A slotted stay stops a switch box's cover as it swings open. This part is the fixed stud that the slot slides along, under the box's top wall.

Heights count downward from the seat, the underside of a steel boss.
- An M5 screw comes through wall and boss from outside and reaches 7.8 mm below the seat.
- The stay is 2 mm thick and 18 mm wide, with an 8.3 mm slot. It runs from 1.3 to 3.3 mm below the seat, and must slide and turn freely without dropping off.

When someone leans on the open cover with 50 N, the stay pulls sideways on the stud with 340 N. The stud goes on last, once the cover is hung, from inside the box. Indoors, lightly greased; 400 a year.

The stud has to guide the stay, keep it from dropping and accept the screw, so it is a headed sleeve with an M5 thread right through. It is turned from free-cutting steel and zinc plated. A round head would give a spanner no hold, so the stud would turn with the screw and couldn't be tightened. The head is therefore a hexagon 14 mm across flats; turned from 14 mm hexagon bar, the stud is still one lathe job.

The shank is 8 mm, which leaves 0.3 mm of play in the slot. At 4.1 mm long it gives the 2 mm stay room to slide while the screw, with a spanner on the head, clamps the stud hard against the boss. Even at its flats the 14 mm head overlaps the slot by nearly 3 mm on each side, and it is 2 mm thick.

The stay bears on the shank with 340 / (8 × 2) = 21 MPa, which is light. The thread is 6.1 mm long, more than the screw's diameter, and the screw's end stands 1.7 mm out of the head.

CAD program (CadQuery, mm):

```python
"""Stay stud, drawn head up: z = 0 is the seat, and z grows downward in the box."""

import cadquery as cq

PIN = 8
WASHER = 1.6
HEIGHT = 446
WALL = 2
INSET = 3.5
ROOF = HEIGHT - INSET - WALL
STAY_Z = 436
STAY_BOSS = 5
HEAD_FLATS = 14  # the hexagon bar's size


def turned(z, *steps):
    """A stepped pin from height z upward, by diameter and length."""
    p = cq.Workplane("XY", origin=(0, 0, z))
    for d, length in steps:
        p = p.circle(d / 2).extrude(length).faces(">Z").workplane()
    return p


# screwed on once the cover is hung, with a spanner on the hexagon
result = (
    turned(0, (PIN, ROOF - STAY_BOSS - STAY_Z + WASHER + WALL + 1))
    .polygon(6, HEAD_FLATS / 0.75**0.5)  # drawn by its size across corners
    .extrude(2)
    .faces(">Z")
    .workplane()
    .hole(2 * 2.5)
)
```
